In each leg of a worn frame, two square tubes can be set in length on stems that slide into their ends at the knee. The stem leans on the tube's mouth and tries to spread it. A fitting on that mouth has to prevent this.

Interfaces, from the tube's end:
- Tube: 20 mm square, 1.5 wall, corners rounded by 3, sold unsized. The fitting is bonded on. A slot in the tube begins 34 mm up and must stay free. A clamp plate, 14 mm across, slides along it on the tube's outside and comes down to 30 mm from the tube's end.
- Stem: 16 mm round, with a head 16.6 mm square, its corners turned down to 21 mm across, that has to pass through the fitting when the leg is put together. In use the fitting mustn't rub on it.

The stem presses sideways with about 140 N. The fitting sits beside the knee, where trousers rub on it. 80 a year are needed.

A closed collar round the tube's mouth does the job, so I mill a square block of 7075, 30 across and 34 long. Its pocket is 30 deep, which stops 4 mm short of the tube's slot, just where the clamp plate's way ends, and gives some 2,200 mm² for the adhesive.

The pocket is 0.4 mm wider than the tube, room for both the unsized tube and the glue. That leaves walls of 4.8 mm, very stiff against 140 N.

A 4 mm floor stops the tube at the right depth. Its opening is 17.8 mm square, so the stem's head passes with 0.6 a side, and the round stem stays 0.9 clear. The tube, with its 17 mm bore, meets the stem first, and the block only backs it up.

The pocket's mouth has a small chamfer to lead the tube in. The outer edges are rounded by 6, and the corners at the knee end slope away, so that cloth slides over them. Cloth would still catch on a square outer rim at the pocket's mouth, which stands 5 mm proud of the tube, and on the middle 8 mm of each edge at the knee end, which the slopes don't reach. Both are therefore rounded by 1 mm.

The part in OpenSCAD (millimetres):

```openscad
// Strut socket.
// Bonded on a strut's end, it keeps the tube from spreading round the knee's stem.
// Its knee end lies at z = 0, and the tube's end at z = 4.

$fn = 96;
eps = 0.01;

LEAD_IN = 0.4;  // chamfer at the pocket's mouth
TUBE = 20;
TUBE_WALL = 1.5;
TUBE_R = 3;
SOCKET_W = 30;
SOCKET_R = 6;
SOCKET_RIM = 1;  // rounds the outer edges of both ends, so that cloth doesn't catch
SOCKET_L = 34;
SOCKET_DEEP = 30;
SOCKET_PLAY = 0.4;  // room for unsized tube and for the adhesive
STEM_SQUARE = TUBE - 2 * TUBE_WALL - 0.4;

// Places its children at the centres of a rounded square's corners.
module at_corners(width, radius) {
    c = width / 2 - radius;
    for (x = [-c, c], y = [-c, c])
        translate([x, y, 0]) children();
}

// A rounded square bar, whose sides lean outwards by flare over its height.
module bar(width, radius, height, flare = 0) {
    hull()
        at_corners(width, radius)
            cylinder(h = height, r1 = radius, r2 = radius + flare);
}

module rounded_post(radius, height, rim) {
    rotate_extrude()
        intersection() {
            square([radius, height]);
            offset(r = rim)
                translate([-radius, rim])
                    square([2 * radius - rim, height - 2 * rim]);
        }
}

// The room for the tube, with its lead-in at the mouth.
module tube_room() {
    width = TUBE + SOCKET_PLAY;
    radius = TUBE_R + SOCKET_PLAY / 2;
    translate([0, 0, SOCKET_L - SOCKET_DEEP])
        bar(width, radius, SOCKET_DEEP + eps);
    translate([0, 0, SOCKET_L - LEAD_IN])
        bar(width, radius, LEAD_IN + eps, flare = LEAD_IN + eps);
}

// The square block, with its corners sloped towards the knee end.
module socket_block() {
    intersection() {
        hull()
            at_corners(SOCKET_W, SOCKET_R)
                rounded_post(SOCKET_R, SOCKET_L, SOCKET_RIM);
        rotate_extrude()
            polygon([
                [0, 0],
                [(SOCKET_W + 1) / 2, 0],
                [(SOCKET_W + 13) / 2, 6],
                [(SOCKET_W + 13) / 2, SOCKET_L],
                [0, SOCKET_L]
            ]);
    }
}

module strut_socket() {
    difference() {
        socket_block();
        tube_room();
        // passage for the knee's stem
        translate([0, 0, -eps])
            bar(STEM_SQUARE + 1.2, 3.2, SOCKET_L - SOCKET_DEEP + 1);
    }
}

strut_socket();
```
